- 60,000 a year, three in each air-driven exercise glove.
- Ties one long finger to the glove's cloth between the web and the fingertip pocket, so that finger and drive bend together.
- The cloth runs along the back of the finger. It is 27 mm wide, and 22 mm of its length is free between web and pocket.
- The finger there is up to 20 mm wide and 16 mm deep, and is pushed through from behind while limp.
- Load: the drive's 0.185 N m acts between band and pocket, about 30 mm apart, so the band sees some 6 N away from the cloth.
- Against bare skin, indoors.
- The maker cuts cloth flat and sews it.

A plain strip does this job: 1.5 mm fabric, laser cut, 10 mm wide, which leaves room on both sides within the 22 mm of free cloth.

It hangs as a loop 24 mm wide and 18 mm deep inside, so a 20 x 16 mm finger slides through without being forced. Outside it measures 27 mm, flush with the edges of the cloth. The lower corners are rounded at 9 mm to follow the finger.

Each end turns inward for 9 mm and is sewn flat under the cloth. That gives the needle a wide foot, and no end sticks out at the side to catch the next finger. The two feet stop 6 mm apart, so they never lie double on the back of the finger.

Each leg carries 3 N over 10 x 1.5 mm, or 0.2 MPa.

The part in build123d (millimetres):

```python
"""Finger band."""

from build123d import *

FINGER_W = 27
LINING = 1.5
BAND_W = 10
BAND_H = 19.5
BAND_R = 9
BAND_FOOT, BAND_FOOT_R = 9, 2  # a band's ends are turned in and sewn down


def shifted(points, gaps):
    """A polyline with each of its legs moved to the left by its gap."""
    legs = [(Vector(b) - Vector(a)).normalized() for a, b in zip(points, points[1:])]
    sides = [Vector(-leg.Y, leg.X) * gap for leg, gap in zip(legs, gaps)]
    moved = [Vector(points[0]) + sides[0]]
    for k, corner in enumerate(points[1:-1]):
        run = (sides[k + 1] - sides[k]).cross(legs[k + 1]).Z / legs[k].cross(legs[k + 1]).Z
        moved.append(Vector(corner) + sides[k] + legs[k] * run)
    return [(p.X, p.Y) for p in (*moved, Vector(points[-1]) + sides[-1])]


def rounded(points, radii):
    """A polygon with a radius, or 0, at each corner."""
    with BuildSketch() as shape:
        turning = sum(a[0] * b[1] - a[1] * b[0] for a, b in zip(points, [*points[1:], points[0]]))
        Polygon(*(points if turning > 0 else points[::-1]), align=None)
        for corner, radius in zip(points, radii):
            if radius:
                fillet(shape.vertices().sort_by_distance(corner)[0], radius)
    return shape.sketch


def folded(inside, radii, thickness, width):
    """A band about y, laid clockwise round the polyline (x, z)."""
    outside = shifted(inside, [thickness] * len(inside))
    with BuildPart() as band:
        with BuildSketch(Plane.XZ):
            add(rounded([*inside, *outside[::-1]], [0, *radii, 0, 0, *(r + thickness for r in radii[::-1]), 0]))
        extrude(amount=width / 2, both=True)
    return band.part


def band_line():
    half = FINGER_W / 2 - LINING
    side = [(half - BAND_FOOT, -LINING), (half, -LINING), (half, -BAND_H)]
    return side + [(-x, z) for x, z in side[::-1]], [BAND_FOOT_R, BAND_R, BAND_R, BAND_FOOT_R]


result = folded(*band_line(), LINING, BAND_W)
```
